- A finger guard covers a 40 mm fan's outlet. This piece ties its rings together and to the panel, over one half of the fan.
- Datum: fan axis, with z = 0 on the panel's outer face; mm.
- Two rings of 1.3 wire lie over the panel's opening, with their undersides at z = 0, at mean radii 7.8 and 15.2. They are joined to this piece where it crosses them.
- Fan screws pass at x −16, y ±16. They have 4 mm shanks and 90° countersunk heads of 5.8.
- A second copy, turned half a turn about the axis, covers the other half. The two must not collide.
- Air leaves through the guard, so little of the opening may be blocked.
- Indoors; 80,000 a year.

Holding two rings at four crossings while blocking little air calls for wire. One length of 1.3 mm mild steel makes a V from one screw to the fan's axis and back to the other, with an eye at each end.

The eyes are 4.7 mm inside: wider than the 4 mm shank and narrower than the 5.8 mm head, so the screw's cone seats in the wire. Each eye closes through 270° and ends in a 1 mm straight.

The eyes lie on the panel. Just inside them the wire climbs 1.3 mm, one wire thickness, so it touches both rings where it crosses them. Resistance welding needs that contact.

The V's tip is rounded at 2.5 mm, which keeps it about 1 mm from the axis and leaves 0.8 mm between the two copies. The guard is nickel plated after welding.

CAD program (OpenSCAD, mm):

```openscad
// Guard leg.

$fn = 96;

FAN_PITCH = 32;
WIRE = 1.3;
EYE_R = 3;

c = FAN_PITCH / 2;
low = WIRE / 2;
high = 1.5 * WIRE;
k = c - EYE_R;

function unit(v) = v / norm(v);

// The path is a list of [point, direction].
// An arc leaves start along dir and bends towards side.
function arc(start, dir, side, r, turn) =
    let (steps = ceil(turn * $fn / 360))
    [for (i = [0 : steps])
        let (a = turn * i / steps)
        [start + r * (dir * sin(a) + side * (1 - cos(a))),
         dir * cos(a) + side * sin(a)]];

function fillet_corner(before, corner, after, r) =
    let (
        u = unit(before - corner),
        v = unit(after - corner),
        half_angle = acos(u * v) / 2,
        setback = r / tan(half_angle)
    )
    arc(corner + u * setback, -u, unit(v - (u * v) * u), r, 180 - 2 * half_angle);

// Inner corners of an open polyline in space, with a radius at each.
function fillet_polyline(points, radii) =
    [for (i = [0 : len(radii) - 1])
        each fillet_corner(points[i], points[i + 1], points[i + 2], radii[i])];

// A V with an eye at each end; it rises from the eyes to pass over the rings.
function guard_leg_path() =
    let (
        half = [[-k, -c, low], [-k, -c + 1.2, low], [-k, -k, high]],
        leg = fillet_polyline(
            [each half, [0, 0, high],
             for (i = [2 : -1 : 0]) [half[i].x, -half[i].y, half[i].z]],
            [1.5, 1.5, 2.5, 1.5, 1.5]
        ),
        first_eye = [
            [[-c + 1, -k, low], [-1, 0, 0]],
            each arc([-c, -k, low], [-1, 0, 0], [0, -1, 0], EYE_R, 270)
        ],
        last_eye = [
            each arc([-k, c, low], [0, 1, 0], [-1, 0, 0], EYE_R, 270),
            [[-c + 1, k, low], [1, 0, 0]]
        ]
    )
    [each first_eye, each leg, each last_eye];

// Round wire along a path that is never vertical.
module wire(path, d) {
    n = $fn;
    last = len(path) - 1;

    points = [for (station = path)
        let (
            across = unit(cross([0, 0, 1], station[1])),
            up = cross(station[1], across)
        )
        for (j = [0 : n - 1])
            let (a = 360 * j / n)
            station[0] + d / 2 * (across * cos(a) + up * sin(a))];

    skin = [for (i = [0 : last - 1], j = [0 : n - 1])
        let (
            p = i * n + j,
            q = i * n + (j + 1) % n
        )
        each [[p, p + n, q + n], [p, q + n, q]]];

    polyhedron(
        points = points,
        faces = [
            [for (j = [0 : n - 1]) j],
            each skin,
            [for (j = [n - 1 : -1 : 0]) last * n + j]
        ],
        convexity = 6
    );
}

module guard_leg() {
    wire(guard_leg_path(), WIRE);
}

guard_leg();
```
